- Drives the piston of a disposable cassette with 15 N, then backs out so that the cassette can be lifted.
- Datum: rear face of the rear guide bush, forward positive. Two bronze bushes, bore 4.0, at 0 to 4 and 14 to 18.
- The cassette barrel's rim is at 24, with a 5 mm bore; the piston's end starts flush with it.
- Travel 14 mm: from about 2 mm short of the rim to 12 mm inside.
- Driven both ways by a carriage yoke, 4 mm thick with a 5.2 mm hole; front face at −14.7 when withdrawn. Axial play at most 0.3 mm; the yoke must be free to sit 0.5 mm off line.
- Something on the rod should meet the rear bush and end the stroke.
- Occasional splashes of sample and ethanol.
- 800 a year.

The bushes ask for a round, smooth, rustproof rod, so it is 303 stainless, turned and then ground to 3.97 mm. That runs with 0.03 mm of clearance in the bushes and leaves 0.5 mm all round in the barrel's neck.

A thread or cross pin would tie the rod to the yoke's exact position. Instead, two grooves take E-clips, one on each side of the yoke. With 0.1 mm at each clip and 0.05 mm in the grooves the axial play is 0.25 mm, and the rod can float sideways in the yoke's hole. The grooves are 3.2 mm in diameter and 0.65 wide; 15 N on that 8 mm² core is under 2 MPa.

The front clip meets the rear bush after about 14 mm and so ends the stroke. The length of 42.9 mm follows from the withdrawn tip and 1.5 mm of tail behind the rear groove. Both ends have 0.4 mm chamfers, to enter bushes and barrel cleanly.

The part in build123d (millimetres):

```python
"""Push rod, drawn along z from its tail, tip up.

The x values below run forward too, but have the rear face of the rear bush at -34.
From that face, the tail is at -20.9 when withdrawn.
"""

from build123d import *

RIM_X = -10
FIXTURE_BACK = -34
STROKE = 14
ROD_D = 4
ROD_PLAY = 0.03
ROD_TIP = RIM_X - 2
YOKE_L = 4
CLIP_D = 3.2
CLIP_T = 0.6
CLIP_PLAY = 0.1
YOKE_X = FIXTURE_BACK - STROKE - CLIP_T - CLIP_PLAY
CLIP_XS = (YOKE_X - YOKE_L - CLIP_T - CLIP_PLAY, YOKE_X + CLIP_PLAY)
ROD_TAIL = CLIP_XS[0] - 1.5


def rod_section(d=ROD_D - ROD_PLAY):
    length = ROD_TIP - ROD_TAIL
    grooves = [corner for x in CLIP_XS for z in [x - ROD_TAIL - 0.025] for corner in ((d, z), (CLIP_D, z), (CLIP_D, z + CLIP_T + 0.05), (d, z + CLIP_T + 0.05))]
    return [(0, 0), (d - 0.8, 0), (d, 0.4), *grooves, (d, length - 0.4), (d - 0.8, length), (0, length)]


steps = rod_section()

with BuildPart() as body:
    with BuildSketch(Plane.XZ):
        Polygon(*[(d / 2, z) for d, z in steps], align=None)
    revolve(axis=Axis.Z)

result = body.part
```
